We need 100 front covers a year for the lower torso of a running robot that falls now and then, in dry, dusty places; no fixings should show from the front. Dimensions are in mm from the waist flange's centre, x forward, y left, z up.

The frame's front plate has its outer face at x 36, is 4 thick, and has 3.4 holes at y ±84, z 48 and 138, which a long driver reaches from behind. Electronics on the plate stand out to x 54 below z 106 and to x 76 above z 214; a USB plug points forward from x 50 at y 0, z 30. The chest plate's lower edge runs from z 216 in the middle to 202.4 at y ±86. The side covers' edges run along z 2.4 below, up from x 61.4 at z 22 by 53.3 at z 70 to 56.8 at z 146, then slope inward from y ±125, z 148 by y ±103, z 180 to y ±92, z 192, where they turn straight up to the chest plate. At z 90 the torso's outside is 100 ahead of the datum and 117 to each side.

Screws that don't show must come from behind, so the panel carries four blind posts that reach back to the front plate. They are 9 mm thick and, because the torso bulges, 50 to 60 mm long. Each has a 2.3 mm hole, 11 mm deep, for a 2.9 x 13 mm tapping screw. With 4 mm of plate under the head, 9 mm of screw goes into the post; less the point of about 2.5 mm, 6.5 mm of full thread holds, over twice the screw's diameter.

I print it in PETG filament. The panel is large and carries only knocks, so the cheaper material will do, and the posts grow in one piece with the shell.

The wall is 2.2 mm and follows the torso's outline, so the surface runs on into the side covers. There is a 0.6 mm seam all round the panel. Its top edge follows the chest plate's out to y ±91.4, then turns down beside the side covers. An edge that ran on straight from y ±30 and rounded off into the slanting sides would leave a gap to the chest plate of over 2 mm at y ±60 and 10 mm at y ±92, which shows and lets in dust. At the middle the inner face stays over 40 mm ahead of the lower electronics and 33 mm ahead of the upper, so a dent won't reach their cases. It can reach the forward USB plug: a straight one, with its cable's bend, takes some 35 of the 44 mm there. That plug must be an angled one, standing out 15 mm at most.

CAD program (build123d, mm):

```python
"""Belly panel."""

import math
from dataclasses import dataclass
from functools import cache
from build123d import *

SPINE_X = -10  # plane of the shoulders and the neck
SHOULDER_Z = 275
WALL, SEAM = 2.2, 0.6  # printed shells, and the gap between two of them
BEARINGS = {"683": (3, 7, 3), "685": (5, 11, 5), "6700": (10, 15, 4), "6001": (12, 28, 8)}


@dataclass(frozen=True)
class Module:
    """A joint module. Its output face is z = 0, its body lies toward -z and its sockets look along +x."""
    name: str
    d: float  # housing
    bore: float  # stator seat
    gap: float  # air gap diameter
    stack: float  # length of the laminations
    cup: float  # rotor seat
    gear: float  # module of the teeth
    ring_teeth: int  # one ring gear serves both stages
    faces: tuple  # width of the planets, first and second stage
    bearing: tuple  # crossed roller: bore, outside, width
    pilot_bearing: str
    nose: float  # pilot of the housing
    setback: float  # its end behind the output face
    seat: float  # mounting face behind the output face
    front: float  # front wall
    collar: float  # flange of the ring gear
    mount: tuple  # bolt circle, thread, screw length
    output: tuple  # bolt circle, thread, screw length
    pad: float  # link under the heads of the output screws
    pilot: float
    dowel: float
    lid: tuple  # thread and length of the cover screws
    board: str
    rated: float
    peak: float
    speed: float

    SUN_TEETH = (24, 30)  # first and second stage, each with three planets
    LIP = 2  # output face to bearing
    ratio = property(lambda m: round(math.prod(1 + m.ring_teeth / teeth for teeth in m.SUN_TEETH), 3))
    shaft = property(lambda m: BEARINGS[m.pilot_bearing][0] + 1)  # of the first sun, through the hollow second one
    bolts = property(lambda m: circle_of(m.output[0], 4, 45) if m.board == "Mini" else circle_of(m.output[0]))
    race = property(lambda m: (m.bearing[0] + m.bearing[1]) / 4)
    hub = property(lambda m: BEARINGS[m.pilot_bearing][1] + m.output[1] - 0.5)
    z_bearing = property(lambda m: -m.LIP - m.bearing[2])
    z_flange = property(lambda m: m.z_bearing + 1)
    z_hub = property(lambda m: m.z_flange + 1.5)
    z_carrier = property(lambda m: m.pad - m.output[2] - 0.5)
    z_wall = property(lambda m: -m.seat - m.front)
    z_collar = property(lambda m: m.z_wall - m.collar)
    z_core = property(lambda m: m.z_collar - 3)
    z_web = property(lambda m: m.z_core - m.stack)
    z_shield = property(lambda m: m.z_web - 3.5)
    z_end = property(lambda m: m.z_shield - 1.5)
    z_rim = property(lambda m: m.z_shield - 5)
    z_magnet = property(lambda m: m.z_rim - 0.5)
    z_board = property(lambda m: m.z_rim - 2)
    z_back = property(lambda m: m.z_board - 11.5)
    board_d = property(lambda m: m.bore - 3.5)
    lid_circle = property(lambda m: (m.d + m.bore) / 2)
    board_screws = property(lambda m: [(math.sqrt((m.board_d / 2 - 3.25) ** 2 - y * y), y) for y in (-17, 17)])
    terminals = property(lambda m: [(-math.sqrt((m.gap / 2 + 1) ** 2 - y * y), y) for y in (-m.gap / 5, 0, m.gap / 5)])
    terminal_d = property(lambda m: 1.5 if m.board == "Large" else 1)
    contacts = property(lambda m: 1 if m.board == "Mini" else LEG_CONTACTS)  # of a socket, for each pole of the supply
    socket_y = property(lambda m: SOCKETS[m.contacts][0])
    notch = property(lambda m: SOCKETS[m.contacts][1])
    socket_x = property(lambda m: math.sqrt((m.board_d / 2) ** 2 - (m.notch / 2 - 1) ** 2))


SMALL = Module("Small", d=74, bore=65, gap=52, stack=14, cup=46.5, gear=0.4, ring_teeth=96, faces=(5, 10), bearing=(35, 46, 5), pilot_bearing="683", nose=50, setback=1, seat=7, front=2.5, collar=4.5,
               mount=(58, 3, 10), output=(27, 4, 14), pad=3, pilot=15, dowel=3, lid=(2.5, 10), board="Small", rated=12, peak=35, speed=1720)
LEG_CONTACTS = 2  # contacts and wires side by side in each pole of a leg's supply
SOCKETS = {1: (6, 25), 2: (7.1, 29)}  # by the contacts in a pole: a driver's two sockets from its middle, and the notch for their plugs
FRAME_HALF = 42
FRAME_T = 4
FRONT_X = SPINE_X + FRAME_HALF + FRAME_T
TOP_Z = 332
EYE_Y = 80
HANDLE_Z = 371
FORE = (1, 0, 0)
BELLY_POSTS = [(y, z) for y in (-84, 84) for z in (48, 138)]
LEG_HOLE, ARMPIT_Z, GROMMET_D = (-30, 88), 204, 26
TORSO_ROWS = [(-14, -70, 78, -94, 94, 3.6), (2, -85, 91, -108, 108, 3.7), (30, -91, 96, -113, 113, 3.7), (90, -94, 100, -117, 117, 3.5), (160, -98, 108, -132, 132, 3.2),
              (215, -103, 111, -141, 141, 3.2), (270, -99, 104, -146, 146, 3.1), (318, -88, 82, -138, 138, 3), (348, -76, 60, -116, 116, 2.8), (370, -65, 45, -74, 74, 2.3), (386, -59, 40, -51, 51, 2.1)]
BELLY_SIDE = [(200, 3), (66, 3, 24), (52, 70, 200), (64, 240), (200, 240)]
BELLY_LINE = [(142, -10), (142, 122), (97.8, 186.6, 55), (91.4, 191.9), (91.4, 222)]  # front view, from the bottom up; the chest plate's seam trims the top
CHEST_LINE = [(0, 216), (40, 214, 200), (86, 201, 100), (124, 203, 10), (127, 286, 20), (70, 314, 150), (0, 318)]


def polar(r, angle):
    return r * math.cos(math.radians(angle)), r * math.sin(math.radians(angle))


def circle_of(diameter, count=6, start=30):
    return [polar(diameter / 2, start + 360 * k / count) for k in range(count)]


def both(points):
    """Half an outline, completed about its upright axis."""
    return [*points, *((-p[0], *p[1:]) for p in reversed(points) if p[0])]


def shape(points):
    """A face from corners (u, v) or (u, v, radius)."""
    marks = []
    for a, b, c in zip([points[-1], *points], points, [*points[1:], points[0]]):
        at = Vector(*b[:2])
        u, v = (Vector(*a[:2]) - at).normalized(), (Vector(*c[:2]) - at).normalized()
        r, half = b[2] if len(b) > 2 else 0, math.radians(u.get_angle(v)) / 2
        marks.append([at + u * (r / math.tan(half)), at + (u + v).normalized() * (r / math.sin(half) - r), at + v * (r / math.tan(half))] if r else [at])
    return joined(marks)


def joined(marks):
    """Arcs (three points) and corners (one point), joined by straight lines."""
    edges = []
    for mark, after in zip(marks, [*marks[1:], marks[0]]):
        if len(mark) == 3:
            edges.append(Edge.make_three_point_arc(*mark))
        if (mark[-1] - after[0]).length > 1e-6:
            edges.append(Edge.make_line(mark[-1], after[0]))
    face = Face(Wire(edges))
    return face if face.normal_at().Z > 0 else -face


def oblong(u0, u1, v0, v1, r=0):
    return shape([(u0, v0, r), (u1, v0, r), (u1, v1, r), (u0, v1, r)])


def disc(d, u=0, v=0):
    return Face(Wire.make_circle(d / 2, Plane((u, v, 0))))


def slab(plane, sketch, start, end, mode=Mode.ADD):
    """Extrudes a sketch between two heights over its plane."""
    extrude(plane.offset(start) * sketch, end - start, dir=plane.z_dir, mode=mode)


def across(sketch, y0, y1, mode=Mode.ADD):
    """Extrudes a side view (x, z) from y0 to y1."""
    slab(Plane.XZ, sketch, -y1, -y0, mode)


def section(z, x0, x1, y0, y1, n):
    points = []
    for k in range(24):
        c, s = polar(1, 187.5 + 15 * k)
        r = (abs(c) ** n + abs(s) ** n) ** (-1 / n)
        points.append(Vector((x0 + x1 + (x1 - x0) * r * c) / 2, (y0 + y1 + (y1 - y0) * r * s) / 2, z))
    return Wire([Edge.make_spline(points, periodic=True, parameters=list(range(25)))])


def even(rows):
    """Rows at even steps, on curves that pass through the given ones without overshooting."""
    steps = [math.hypot(b[0] - a[0], max(abs(v - u) for u, v in zip(a[1:5], b[1:5]))) for a, b in zip(rows, rows[1:])]
    rates = [[(v - u) / h for u, v in zip(a, b)] for a, b, h in zip(rows, rows[1:], steps)]
    slopes = [rates[0], *([2 * p * q / (p + q) if p * q > 0 else 0 for p, q in zip(a, b)] for a, b in zip(rates, rates[1:])), rates[-1]]
    out, count = [], min(max(round(sum(steps) / 14), 8), 26)
    for i in range(count):
        s, k = i * sum(steps) / (count - 1), 0
        while k < len(steps) - 1 and s > steps[k]:
            s, k = s - steps[k], k + 1
        t, h = s / steps[k], steps[k]
        out.append([(1 + 2 * t) * (1 - t) ** 2 * a + t * (1 - t) ** 2 * h * p + t * t * (3 - 2 * t) * b + t * t * (t - 1) * h * q
                    for a, b, p, q in zip(rows[k], rows[k + 1], slopes[k], slopes[k + 1])])
    return out


def skin(rows, inset=0.0, dome=0, at=Plane.XY, past=1.0):
    """A smooth solid through rows. With an inset it is the room inside, and runs past its open ends; dome closes the top over that height."""
    if inset:
        near = [(rows[max(k - 1, 0)], rows[min(k + 1, len(rows) - 1)]) for k in range(len(rows))]
        rows = [[r[0], *(r[i] + inset * math.hypot(1, (b[i] - a[i]) / (b[0] - a[0])) * (1 if i % 2 else -1) for i in range(1, 5)), r[5]] for r, (a, b) in zip(rows, near)]
        rows[0][0] -= past
        rows[-1][0] += -inset if dome else past
    if dome:
        z, x0, x1, y0, y1, n = rows[-1]
        x, y = (x0 + x1) / 2, (y0 + y1) / 2
        rows = [*rows[:-1], *((z - (dome - inset) * (1 - math.sqrt(1 - f * f)), x + (x0 - x) * f, x + (x1 - x) * f, y + (y0 - y) * f, y + (y1 - y) * f, n)
                              for f in (1, 0.97, 0.9, 0.8, 0.7, 0.6, 0.5, 0.4, 0.3, 0.2, 0.08))]
    return Solid.make_loft([at * section(*r) for r in even(rows)])


def spot(x, y, z, way):
    """A screw's place on a frame's face; way points out of the frame."""
    return Plane((x, y, z), z_dir=way)


def prism(plane, sketch, start, end):
    return Solid.extrude(plane.offset(start) * sketch, plane.z_dir * (end - start))


def grown(face, by):
    return Face(face.outer_wire().offset_2d(by, kind=Kind.INTERSECTION)) if by else face


@cache
def torso_skin(inset=0.0):
    return skin(TORSO_ROWS, inset)


@cache
def torso_shell():
    """The wall that all panels are cut from, with its floor and the openings for waist, shoulders, neck, lifting eyes and cables."""
    floor, ledge = TORSO_ROWS[0][0] + WALL, HANDLE_Z - SEAM
    top, back, front, right, left, fullness = TORSO_ROWS[-1]
    notches = [oblong(SPINE_X - 40, SPINE_X + 13, *sorted((k * (EYE_Y - 13), k * 110)), 5) for k in (-1, 1)]  # for the handle's ends
    with BuildPart() as room:
        add(torso_skin(WALL))
        slab(Plane.XY, disc(400), floor, top - WALL, Mode.INTERSECT)
        for notch in notches:
            slab(Plane.XY, grown(notch, WALL), ledge - WALL, top, Mode.SUBTRACT)
    with BuildPart() as part:
        add(torso_skin())
        add(room.part, mode=Mode.SUBTRACT)
        slab(Plane.XY, Face(section(0, back + WALL, front - WALL, right + WALL, left - WALL, fullness)), top - 2 * WALL, top + 1, Mode.SUBTRACT)
        across(disc(SMALL.d + 9, SPINE_X, SHOULDER_Z), -200, 200, Mode.SUBTRACT)
        across(disc(GROMMET_D, SPINE_X, ARMPIT_Z), -200, 200, Mode.SUBTRACT)
        slab(Plane.XY, disc(132), floor - 5, floor + 1, Mode.SUBTRACT)
        for k, notch in zip((-1, 1), notches):
            slab(Plane.XY, disc(20, SPINE_X, k * EYE_Y), TOP_Z, 400, Mode.SUBTRACT)
            slab(Plane.XY, notch, ledge, 400, Mode.SUBTRACT)
            slab(Plane.XY, oblong(LEG_HOLE[0] - 19, LEG_HOLE[0] + 19, k * LEG_HOLE[1] - 11, k * LEG_HOLE[1] + 11, 10), floor - 5, 0, Mode.SUBTRACT)
    return part.part


def belly_room(by=0.0):
    return prism(Plane.YZ, grown(shape(both(BELLY_LINE)), by), 0, 190) & prism(Plane.XZ, grown(shape(BELLY_SIDE), by), -200, 200)


def chest_face(by=0.0):
    return grown(shape(both(CHEST_LINE)), by)


def blind_posts(points, within):
    """Posts behind a panel, for thread-forming screws from inside the frame."""
    for y, z in points:
        at = spot(FRONT_X, y, z, FORE)
        add(Solid.make_cylinder(4.5, 110, at) & within)
        add(Solid.make_cylinder(1.15, 11, at), mode=Mode.SUBTRACT)


with BuildPart() as part:
    add(torso_shell())
    add(belly_room(), mode=Mode.INTERSECT)
    slab(Plane.YZ, chest_face(SEAM), 0, 200, Mode.SUBTRACT)
    blind_posts(BELLY_POSTS, torso_skin(WALL / 2))

result = part.part
```
